This is the front end housing of a small stepper motor that pushes and pulls a screw through its hollow rotor. Heights are from the mounting face, positive to the rear.

- Customer's plate: 22 mm pilot standing 2 mm forward; four M3 threads on a 31 mm square.
- Stator: 42.2 mm square, face at 9.3, bore 26.5. It must sit true to the bearing, because the rotor's air gap is only 0.05 mm.
- M3 tie screws come from behind on the same square and end at 4.9.
- Bearing: 19 mm outside, 7 wide, front face at 3.8, free to slide.
- A ring threaded M18 × 0.75 enters from the front and ends at 3.3.
- A disc spring 18.8 mm across lies between ring and bearing, from 3.0 to 3.8. It goes in from behind, before the bearing.
- Coils and insulator fill the space from 2.8 to 9.3, between 28 mm diameter and an octagon 39 mm across its upright flats and 38 across the slanted ones.
- 330 N of thrust passes to the plate, either way.
- 30,000 a year.

The air gap decides how this piece is made. It is die-cast in A380, since 30,000 a year pay for a die. Then the rim, spigot, bearing seat and ring thread are turned in one chucking, so they run true to each other.

The spigot is 26.493 mm and enters the stator by 1.2 mm. The hub is faced back 0.25 mm round it, so only the outer rim bears on the stator. The seat is 19.007 mm, which lets the bearing slide.

The coil room is an octagon round the hub, with 2° of draft inside and 1° outside. That leaves a 1.2 mm wall at the rim's flats and a 2 mm floor. The mounting face has 0.35 mm of casting stock to skim. A relief 27 mm across and 0.5 deep rings the pilot; it lies within the hub's foot, so it doesn't thin the floor.

The four M3 holes are tapped right through and serve both the tie screws and the customer's screws.

The model, in build123d:

```python
"""Front bell."""

from math import cos, radians, sin, sqrt, tan
from build123d import *

FRAME = 42.2
HOLE_SQUARE = 31
MOUNT_THREAD = 3
MOUNT_SINK_D = 3.3
PILOT_D, PILOT_H = 21.98, 2  # 22 +0/-0.05; this diameter is not painted
RELIEF_D, RELIEF_DEPTH = 27, 0.5
FRONT_L = 9.3
BELL_CHAMFER, BELL_CORNER_R = 4.5, 2
OUTER_DRAFT, INNER_DRAFT = 1, 2  # the dies' draft
EDGE_R, FACE_STOCK = 0.8, 0.35  # cast round the outer face; the mounting face is then skimmed
FRONT_FLOOR = 2
FLOOR_R = 0.8
POCKET_FLAT, POCKET_DIAGONAL, POCKET_R = 19.9, 19.4, 2  # from the axis, at the rim
HUB_D = 27.1  # at the rim
FRONT_SPIGOT = 1.2
SPIGOT_UNDERCUT = 0.25
SLIP = 0.007  # the middle of both bands: spigots 26.5 0/-0.014 in the stator, seats 19 +0.014/0 for the bearings
LEAD_IN = 0.3
BORE = 26.5
BEARING_D = 19
RING_THREAD = 18
FRONT_SEAT_X = 2.4  # the seat ends and the ring's thread begins


def polar(radius, angle):
    return radius * cos(radians(angle)), radius * sin(radians(angle))


def turned(point, angle):
    (a, b), (c, s) = point, polar(1, angle)
    return a * c - b * s, a * s + b * c


def slope(angle):
    return tan(radians(angle))


CORNER_HOLES = [turned((HOLE_SQUARE / 2, HOLE_SQUARE / 2), a) for a in range(0, 360, 90)]


def octagon_points(flat, diagonal):
    """An octagon by the distances of its upright and its slanted sides from the axis."""
    side = diagonal * sqrt(2) - flat
    return [turned(p, a) for a in range(0, 360, 90) for p in ((flat, side), (side, flat))]


def frame_points(corner):
    return octagon_points(FRAME / 2, (FRAME - corner) / sqrt(2))


def outline(points, radius=0, grow=0):
    with BuildSketch() as sketch:
        Polygon(*points, align=None)
        if grow:
            offset(amount=grow, kind=Kind.INTERSECTION)
        if radius:
            fillet(sketch.vertices(), radius)
    return sketch.sketch


def section(points):
    """A half section (radius, z), to be revolved about z."""
    with BuildSketch(Plane.XZ) as sketch:
        Polygon(*points, align=None)
    return sketch.sketch


def bell_shell(length, floor, face_stock=0, rim_stock=0):
    """The casting: outer face in front of z = 0 by the stock to skim, a drafted skirt, and the room for the coils round the hub."""
    rim = length + rim_stock
    with BuildPart() as room:
        with BuildSketch(Plane.XY.offset(rim)):
            add(outline(octagon_points(POCKET_FLAT, POCKET_DIAGONAL), POCKET_R, rim_stock * slope(INNER_DRAFT)))
        extrude(amount=floor - rim, taper=INNER_DRAFT)
        with Locations((0, 0, floor)):
            Cone(HUB_D / 2 + (length - floor) * slope(INNER_DRAFT), HUB_D / 2 - rim_stock * slope(INNER_DRAFT), rim - floor,
                 align=(Align.CENTER, Align.CENTER, Align.MIN), mode=Mode.SUBTRACT)
        fillet(room.edges().group_by(Axis.Z)[0], FLOOR_R)
    with BuildPart() as shell:
        with BuildSketch(Plane.XY.offset(rim)):
            add(outline(frame_points(BELL_CHAMFER), BELL_CORNER_R, rim_stock * slope(OUTER_DRAFT)))
        extrude(amount=-rim - face_stock, taper=OUTER_DRAFT)
        fillet(shell.edges().group_by(Axis.Z)[0], EDGE_R)
        add(room.part, mode=Mode.SUBTRACT)
    return shell.part


def add_spigot(length, spigot):
    """Centres a bell in the stator's bore; the hub is faced back round it, so that the rim alone bears."""
    r, root, top = (BORE - SLIP) / 2, length - SPIGOT_UNDERCUT, length + spigot
    revolve(section([(0, root), (HUB_D / 2 + 1, root), (HUB_D / 2 + 1, length), (0, length)]), Axis.Z, mode=Mode.SUBTRACT)
    revolve(section([(0, root), (r, root), (r, top - LEAD_IN), (r - LEAD_IN, top), (0, top)]), Axis.Z)


def seat_points(bottom, top):
    r = (BEARING_D + SLIP) / 2
    return [(r, bottom), (r, top - LEAD_IN), (r + LEAD_IN, top), (0, top)]


with BuildPart() as bell:
    add(bell_shell(FRONT_L, FRONT_FLOOR, FACE_STOCK))
    split(bisect_by=Plane.XY)
    add_spigot(FRONT_L, FRONT_SPIGOT)
    Cylinder(RELIEF_D / 2, 2 * RELIEF_DEPTH, mode=Mode.SUBTRACT)
    r = PILOT_D / 2
    revolve(section([(0, -PILOT_H), (r - LEAD_IN, -PILOT_H), (r, LEAD_IN - PILOT_H), (r, RELIEF_DEPTH), (0, RELIEF_DEPTH)]), Axis.Z)
    r = RING_THREAD / 2
    revolve(section([(0, -PILOT_H), (r + LEAD_IN, -PILOT_H), (r, LEAD_IN - PILOT_H), (r, FRONT_SEAT_X),
                     *seat_points(FRONT_SEAT_X, FRONT_L + FRONT_SPIGOT)]), Axis.Z, mode=Mode.SUBTRACT)
    with Locations(Plane.XY.reverse()), Locations(*CORNER_HOLES):  # tapped through: the tie screws from behind, the machine's screws from the front
        CounterSinkHole(MOUNT_THREAD / 2, MOUNT_SINK_D / 2, counter_sink_angle=90)

result = bell.part
```
